- Purpose: gather dirt on the pool floor behind the suction mouth of a robotic vacuum.
- Seat: a straight slot in the robot's underside, 199.2 mm long, 3 mm wide and 6 mm deep. Its mouth is 12 mm above the pool floor and is the datum.
- The suction mouth lies 92.5 mm away. The robot runs both ways, and the scraper trails the mouth on one of them.
- It must pass liner wrinkles 2 mm high. The robot's end can dip by about 0.5 mm.
- It must stay in by itself, with no screws or glue, and mustn't cut a vinyl liner.
- Environment: chlorinated water, 5 to 35 °C.
- 40,000 a year.

One section runs the whole length, so the strip is extruded in TPE and cut to 200 mm. That is 0.8 mm longer than the slot, which closes the ends.

The root is 3.3 mm wide in a 3 mm slot and has two barbs on each side, 4.1 mm across. They fold while it is pushed in and grip against a pull.

The blade reaches 9 mm below the slot's mouth and ends 3 mm above the floor. With the robot's end dipped that leaves at least 2.5 mm, enough for a 2 mm wrinkle. It is about 1.5 mm thick and leans some 16° away from the suction mouth. On the runs where it gathers dirt, anything taller bends it further the way it already leans, and it rides over.

CAD program (FreeCAD, mm):

```python
"""Scraper."""

import FreeCAD as App
import Part
from FreeCAD import Vector

FLOOR_Z = 12
SCRAPER_HALF = 100
SCRAPER_T = 3
SCRAPER_ROOT = 6
SCRAPER_TIP_Z = 3


def scraper_section():
    """(y, z) about the slot's mouth: a slanted blade, and a root with two barbs a side that is pressed in."""
    half = SCRAPER_T / 2 + 0.15
    root = [(half, -1), (half, 2), (half + 0.4, 2), (half, 3.5), (half + 0.4, 3.5), (half, SCRAPER_ROOT - 1), (half - 0.5, SCRAPER_ROOT)]
    tip = SCRAPER_TIP_Z - FLOOR_Z
    return [*((-y, z) for y, z in root[::-1]), (-0.4, -1.8), (1.7, tip), (3.2, tip), (1.2, -1.8), *root]


points = [Vector(-SCRAPER_HALF, y, z) for y, z in scraper_section()]
section = Part.Face(Part.makePolygon(points + points[:1]))
scraper = section.extrude(Vector(2 * SCRAPER_HALF, 0, 0))

result = scraper
Part.show(result)
```
